The operator's controls sit on the front of a benchtop robot, and this panel carries them. It holds two 16 mm push buttons, a 22 mm emergency stop (34 mm deep behind the panel's face), a 19.2 x 13 mm power rocker, and a USB socket of 17 x 9 mm with two M3 screws 30 mm apart. The rocker switches the mains, so the panel also needs an M4 earth stud, pressed into a 4 mm hole.

Heights count from the underside of the base's rim, depths from its front edge. The front wall leans back 1° and ends at the deck, 110.5 mm up; the bench is 24.5 mm down. The rim has M4 threads at x 0 and ±100, 11.5 mm back. Two 4 mm pins stand out of the wall at x ±60, 96.5 mm up. Leads enter the base through openings from x 118 to 198 on either side, which end 83.5 mm up. A drawer's front edge, 20 mm back, ends 3.6 mm below the rim; its sides, at x ±202, start 24 mm back and end 1 mm below the rim. Separate caps, 18 mm wide, close the ends within a total width of 450 mm. The panel may stand 60 mm forward. 150 a year.

Buttons want a face that looks up at the operator, while switch and socket want shelter. One section gives both: a 45° slope for the buttons and the stop, and below it an upright face set back 11 mm for rocker and USB, out of the way of knocks.

In sheet this section takes seven bends, so it is extruded in 6063 with 3 mm walls. At 408 mm each, a year needs only 61 m, sawn to length. The holes are then milled, the slope's on an angle plate, and the panel is powder-coated. The earth stud stands in the floor at x 156; round it the floor's inner face is masked, 10 mm across, so that a toothed washer meets bare metal.

A flange under the rim takes three M4 screws from below; at 3 mm thick it passes over the drawer's edge. It ends 23 mm back, 1 mm short of the drawer's sides: at 24 mm it would meet them with no gap, and coat and tolerances could keep the drawer from closing. A second flange, about 15 mm high, lies on the wall and hangs on the pins in 4.2 mm holes. A push on the stop presses it against the casting. Stop and rocker sit at x 173, in front of an opening for their leads; the stop's rear corner needs it too, as it reaches 3 mm behind the wall's face. The section's open ends receive the caps, each held by two screws through the floor.

The model, in FreeCAD:

```python
"""Nose panel. Here z counts from the bench: the underside of the base's rim is at z 24.5."""

import math
import FreeCAD as App
import Part
from FreeCAD import Vector

UP = Vector(0, 0, 1)
DOWN = Vector(0, 0, -1)
RIGHT = Vector(1, 0, 0)
FRONT = Vector(0, -1, 0)
BACK = Vector(0, 1, 0)


def pm(half, about=0):
    return (about - half, about + half)


def row(count, pitch, about=0):
    return tuple(about + (k - (count - 1) / 2) * pitch for k in range(count))


def grid(*along):
    """Every point with one of the given x, y and z."""
    xs, ys, zs = (v if isinstance(v, (tuple, list)) else (v,) for v in along)
    return [Vector(x, y, z) for x in xs for y in ys for z in zs]


def shift(points, way, by):
    return [point + way * by for point in points]


CLEARANCE = {2.5: 2.9, 3: 3.4, 4: 4.5, 5: 5.5, 6: 6.6, 8: 9}
RIM_Z = 24.5
DRAFT = 1
STOCK = 2.5
PARTING_Z = RIM_Z - STOCK
LEAN = math.tan(math.radians(DRAFT))
NOSE_W = 408
NOSE_D = 52
NOSE_T = 3
CAP_PROUD = 1
NOSE_Z, KNEE_Z, CHIN_Z, RECESS_Y, RECESS_Z = 8, 83, 46, -40, 41
SLOPE_Z, LOWER_Z = 107, 30  # heights of the two rows of switches
SLOPE_Y = CAP_PROUD - NOSE_D + SLOPE_Z - KNEE_Z
PURGE_X, START_X, STOP_X, USB_X = 3, 123, 173, -134
BUTTON_D, STOP_D, ROCKER_HOLE, USB_HOLE, USB_PITCH = 16, 22, (19.2, 13), (17, 9), 30
TONGUE_L = 12
NOSE_SCREWS = grid(row(3, 100), 11.5, RIM_Z)
NOSE_DOWELS = grid(pm(60), 0, 121)
CAP_SCREWS = grid(pm(NOSE_W / 2 - TONGUE_L / 2), (-25, -12), NOSE_Z)
NOSE_EARTH = Vector(156, -20, NOSE_Z)
TRAY_FRONT = 20


def drill(points, way, d, depth):
    """Holes into a face that looks along way."""
    return [Part.makeCylinder(d / 2, depth, p, way) for p in shift(points, way, -depth)]


def outline(corners):
    """A face through corners (point, radius)."""
    starts, ends, arcs = [], [], []
    for k, (p, radius) in enumerate(corners):
        if not radius:
            starts.append(p)
            ends.append(p)
            arcs.append(None)
            continue
        a = (corners[k - 1][0] - p).normalize()
        b = (corners[(k + 1) % len(corners)][0] - p).normalize()
        half = a.getAngle(b) / 2
        start = p + a * (radius / math.tan(half))
        end = p + b * (radius / math.tan(half))
        middle = p + (a + b).normalize() * (radius / math.sin(half) - radius)
        starts.append(start)
        ends.append(end)
        arcs.append(Part.Arc(start, middle, end).toShape())
    edges = []
    for k, arc in enumerate(arcs):
        if arc:
            edges.append(arc)
        edges.append(Part.LineSegment(ends[k], starts[(k + 1) % len(starts)]).toShape())
    return Part.Face(Part.Wire(edges))


def window(x, z, wide, high, radius):
    """A rounded opening through the lower row's wall."""
    (x1, x2), (z1, z2) = pm(wide / 2, x), pm(high / 2, z)
    corners = [(x1, z1), (x2, z1), (x2, z2), (x1, z2)]
    return outline([(Vector(a, RECESS_Y, b), radius) for a, b in corners]).extrude(BACK * NOSE_T)


def beside(path, by):
    """The corners of a path, moved to its left."""
    ways = [Vector(q[0] - p[0], q[1] - p[1], 0).normalize() for p, q in zip(path, path[1:])]
    moved = []
    for p, a, b in zip(path, [ways[0], *ways], [*ways, ways[-1]]):
        scale = by / (1 + a.dot(b))
        moved.append((p[0] - (a.y + b.y) * scale, p[1] + (a.x + b.x) * scale))
    return moved


def strip(path, thick):
    """The section of a bent sheet that lies to the left of path; a third number at a corner is its inside radius."""
    others = beside(path, thick)
    near, far = [(*path[0], 0)], [(*others[0], 0)]
    for p, q, r, other in zip(path, path[1:], path[2:], others[1:]):
        inside = q[2]
        turns_left = (q[0] - p[0]) * (r[1] - q[1]) > (q[1] - p[1]) * (r[0] - q[0])
        near.append((*q[:2], inside + thick * turns_left))
        far.append((*other, inside + thick * (not turns_left)))
    return [*near, (*path[-1], 0), (*others[-1], 0), *far[::-1]]


def front_wall(z):
    """The y of the base's drafted front at a height."""
    return (z - PARTING_Z) * LEAN


def nose_line():
    """The panel's outer face, from the top of its slope round to its underside."""
    front = CAP_PROUD - NOSE_D
    apex = (KNEE_Z - front - PARTING_Z * LEAN) / (1 - LEAN)
    return [(front_wall(apex), apex, 0.8), (front, KNEE_Z, 1), (front, CHIN_Z, 1), (RECESS_Y, RECESS_Z, 3.5), (RECESS_Y, NOSE_Z, 7), (NOSE_T, NOSE_Z, 0.8)]


def nose_section():
    lip = NOSE_DOWELS[0].z - 6
    path = [(front_wall(lip), lip), *nose_line(), (NOSE_T, RIM_Z - NOSE_T, 0.8), (TRAY_FRONT + 3, RIM_Z - NOSE_T)]  # ends 1 short of the drawer's sides
    return outline([(Vector(-NOSE_W / 2, y, z), radius) for y, z, radius in strip(path, NOSE_T)])


panel = nose_section().extrude(RIGHT * NOSE_W)

normal = Vector(0, -math.sqrt(0.5), math.sqrt(0.5))
holes = drill(grid((PURGE_X, START_X), SLOPE_Y, SLOPE_Z), normal, BUTTON_D + 0.2, NOSE_T)
holes += drill(grid(STOP_X, SLOPE_Y, SLOPE_Z), normal, STOP_D + 0.3, NOSE_T)
for x, (wide, high) in ((STOP_X, ROCKER_HOLE), (USB_X, USB_HOLE)):
    holes.append(window(x, LOWER_Z, wide, high, 1.6))
holes += drill(grid(pm(USB_PITCH / 2, USB_X), RECESS_Y, LOWER_Z), FRONT, CLEARANCE[3], NOSE_T)
holes += drill(NOSE_SCREWS, UP, CLEARANCE[4], NOSE_T)
holes += drill([NOSE_EARTH], DOWN, 4, NOSE_T)
holes += drill(shift(NOSE_DOWELS, BACK, 2), BACK, 4.2, NOSE_T + 1)
holes += drill(CAP_SCREWS, DOWN, CLEARANCE[3], NOSE_T)

result = panel.cut(holes)
Part.show(result)
```
